Top of a post that holds an axle's cross beam while bushes are pressed in.

- Datum: the axis of the post below, a 60 mm square tube welded on. Front is towards the operator.
- A bought hand clamp stands on a 40 mm block. Four M6 x 55 screws pass through its 3 mm base and the block, at 22 either side, 18 behind and 14 in front of the datum.
- The clamp presses down 98 in front of the datum with up to 3 kN.
- The beam rests there on a hardened pad with an M12 stud 14 long.
- Indoors, painted; four needed a year.

Clamp and pad pull against each other, so the force should close in this piece and leave the post alone. A single thick plate does that.

The worst place is the front row of M6 holes, 84 mm from the pad: 3,000 N x 84 mm over a section of 64 x 20 gives 59 MPa. S235 at 20 mm carries it without help from the tube below.

The plate is 76 wide and 175 long. It reaches 125 forward, which leaves 27 mm beyond the pad's axis, and 50 back.

The M6 threads are 14 deep and blind; the screws use 12 of that. The M12 thread goes right through, as it is clear of the post. The outline is laser-cut, but all threads are cut after welding, so heat and spatter don't spoil them.

The model, in FreeCAD:

```python
"""Post head."""

import math
import FreeCAD as App
import Part
from FreeCAD import Vector

REST_THREAD = 12
POST_PLATE_T = 20
HEAD_Y, HEAD_W = (-125, 50), 76
TOGGLE_Y, TOGGLE_REACH, TOGGLE_SCREWS = 12, 110, [(x, y) for x in (-6, 26) for y in (-22, 22)]
PITCH = {4: 0.7, 5: 0.8, 6: 1, 8: 1.25, 10: 1.5, 12: 1.75, 20: 2.5}
Z = Vector(0, 0, 1)


def level(points, z):
    return [Vector(x, y, z) for x, y in points]


def pierced(shape, points, way, d, depth):
    """Plain holes that sink from the points, in a face that looks along way."""
    return shape.cut([Part.makeCylinder(d / 2, depth, p, -way) for p in points])


def tapped(shape, points, way, size, depth, through=False):
    pitch = PITCH[size]
    core = math.ceil((size - pitch) * 10 - 0.01) / 10
    shape = pierced(shape, points, way, size, depth)
    if not through:
        shape = pierced(shape, points, way, core, depth + 3 * pitch)
    return shape


def card(width, height, radius, thickness, at=(0, 0)):
    """A plate with rounded upright corners, centred on at."""
    corner = Vector(at[0] - width / 2, at[1] - height / 2, 0)
    plate = Part.makeBox(width, height, thickness, corner)
    upright = [e for e in plate.Edges if e.BoundBox.ZLength > thickness / 2]
    return plate.makeFillet(radius, upright)


def toggle_screws():
    return [(y, TOGGLE_Y - x) for x, y in TOGGLE_SCREWS]


head = card(HEAD_W, HEAD_Y[1] - HEAD_Y[0], 5, POST_PLATE_T, (0, sum(HEAD_Y) / 2))
head = tapped(head, level(toggle_screws(), POST_PLATE_T), Z, 6, 14)
head = tapped(head, [Vector(0, TOGGLE_Y - TOGGLE_REACH, POST_PLATE_T)], Z, REST_THREAD, POST_PLATE_T, through=True)

result = head
Part.show(result)
```
